- Job: the rear half of one side of a small underwater vehicle's cage. It lies in one upright plane.
- Datum: y runs aft from near mid-length, z up from the guard rails. Positions are tube axes.
- Front half of the hoop: tube 25 mm outside, 2 mm wall, ending square at y 40, at z 375 and at z -460.
- Plates that carry the housings: y 150 to 155, on the top and bottom runs.
- Lower strut: (235, -460). Guard rail: (580, 0). Crossbars: (580, 40) and (469, -372).
- Tether clamp, 35 mm high, needing straight tube: (580, -192). It pulls with up to 400 N.
- Sea water to 20 m, knocks from coral.
- Two a year.

The hoop has to meet the front half end to end, so it takes the same 25 x 2 mm tube, in 6061, which welds well and is light in water. It is one piece with four bends, so the only joint in its run is the splice at each end.

The upright stands at y 580. From z -250 a straight slope runs to (390, -460) and passes through the lower crossbar's place. At the top, the tube slopes from (190, 375) to (580, 105).

All bends have a 75 mm radius, three tube diameters, and are made in the soft T4 temper, before the tube is aged to T6. That leaves the upright straight from about z 66 to z -221, which takes in the upper crossbar, the guard rail and the tether clamp.

If only guard rail and lower strut held it, about 690 mm apart along the tube, 400 N at the clamp would give some 55 N m, or 72 MPa. Welded 6061 yields near 110 MPa if it was T6 before. Annealed, it would yield near 55 MPa and the pull could bend it. Ageing alone doesn't harden annealed tube, so it must not be annealed for the bends.

CAD program (FreeCAD, mm):

```python
"""Stern hoop. Here x is the brief's y (aft) and y is its z (up); the tube's axis lies in the plane z = 0."""

import math

import FreeCAD as App
import Part
from FreeCAD import Vector

TUBE_D, TUBE_WALL, BEND_R = 25, 2, 75
TUBE_R = TUBE_D / 2
CAGE_Y = 580
CAGE_TOP = 375
CAGE_BOTTOM = -460
BILGE_RUN = 190
BILGE_RISE = 210
STERN_RUN = 390
STERN_RISE = 270
SPLICE_Y = 40
STERN_PATH = [(SPLICE_Y, CAGE_TOP), (CAGE_Y - STERN_RUN, CAGE_TOP), (CAGE_Y, CAGE_TOP - STERN_RISE), (CAGE_Y, CAGE_BOTTOM + BILGE_RISE),
              (CAGE_Y - BILGE_RUN, CAGE_BOTTOM), (SPLICE_Y, CAGE_BOTTOM)]
points = [Vector(x, y, 0) for x, y in STERN_PATH]

edges = []
start = points[0]
for before, corner, after in zip(points, points[1:], points[2:]):
    u = (before - corner).normalize()
    v = (after - corner).normalize()
    half_turn = (math.pi - u.getAngle(v)) / 2
    setback = BEND_R * math.tan(half_turn)
    bend_start = corner + u * setback
    bend_end = corner + v * setback
    bend_mid = corner + (u + v).normalize() * (BEND_R / math.cos(half_turn) - BEND_R)
    edges.append(Part.LineSegment(start, bend_start).toShape())
    edges.append(Part.Arc(bend_start, bend_mid, bend_end).toShape())
    start = bend_end
edges.append(Part.LineSegment(start, points[-1]).toShape())
path = Part.Wire(edges)


def sweep_circle(radius):
    profile = Part.Wire([Part.makeCircle(radius, points[0], points[1] - points[0])])
    return path.makePipeShell([profile], True, False)


result = sweep_circle(TUBE_R).cut(sweep_circle(TUBE_R - TUBE_WALL))
Part.show(result)
```
